The spindle carries the pressure pad of a hand clamp and sets its height. Its thread is M8, so that customers can fit their own pads.

All heights are above the centre of the pad's ball joint, in the normal setting.
- Pad: a socket for a 7 mm ball, closed over it by a lip. The lip's rim is 7.6 mm across, 2.2 mm up. The pad must tilt at least 25 degrees every way.
- Threaded collar under the arm: starts 29 mm up.
- Nut above the arm: ends 55 mm up.
- Arm: two plates 8.2 mm apart, between which the spindle slides.

From this setting the user must be able to lower the pad 5 mm and raise it 20 mm, with collar and nut still full of thread.

It presses with up to 3,560 N, with the spindle drawn in on thin work. Coolant mist, oil and chips; 60 °C. Plan for 50,000 a year.

Height adjustment fixes the length. The M8 × 1.25 thread runs from 6.5 to 62 mm above the ball's centre. That leaves 7 mm above the nut for lowering the pad and 22.5 mm below the collar for raising it. An M8 thread also passes between the arm plates without flats.

The lower end is a 7 mm ball on a 4.2 mm neck. The neck is the weakest section: 3,560 N on 13.9 mm² is about 257 MPa. A thicker neck would meet the socket's lip sooner, and this one allows the 25 degrees of tilt. A 1 mm radius where it joins the ball eases the stress there, and a cone leads up to the thread.

I chose 23MnB4, a bolt steel that is soft enough for thread rolling and can be hardened afterwards. The blank is cut and pointed in a header and the thread rolled. The ball and neck are turned, because the ball is wider than the neck above it.

The model, in CadQuery:

```python
"""Spindle."""

import cadquery as cq

SPINDLE_D = 8
SPINDLE_TOP = 71
THREAD_FROM = 15.5
BALL_D = 7
BALL_Z = 9
NECK_D = 4.2
NECK_L = 4.2
NECK_R = 1

r, top = SPINDLE_D / 2, SPINDLE_TOP - BALL_Z

outline = (
    cq.Sketch()
    .polygon([
        (0, 0),
        (NECK_D / 2, 0),
        (NECK_D / 2, NECK_L),
        (r, THREAD_FROM - BALL_Z),
        (r, top - 0.8),
        (r - 0.8, top),
        (0, top),
        (0, 0),
    ])
    .vertices(cq.selectors.NearestToPointSelector((NECK_D / 2, NECK_L, 0)))
    .fillet(NECK_R)
    .reset()
)

# height at which the neck leaves the ball
neck_z = ((BALL_D / 2) ** 2 - (NECK_D / 2) ** 2) ** 0.5

result = (
    cq.Workplane("XZ")
    .placeSketch(outline)
    .revolve(360, (0, 0, 0), (0, 1, 0))
    .union(cq.Workplane("XY").sphere(BALL_D / 2))
    .edges(cq.selectors.NearestToPointSelector((0, 0, neck_z)))
    .fillet(NECK_R)
)
```
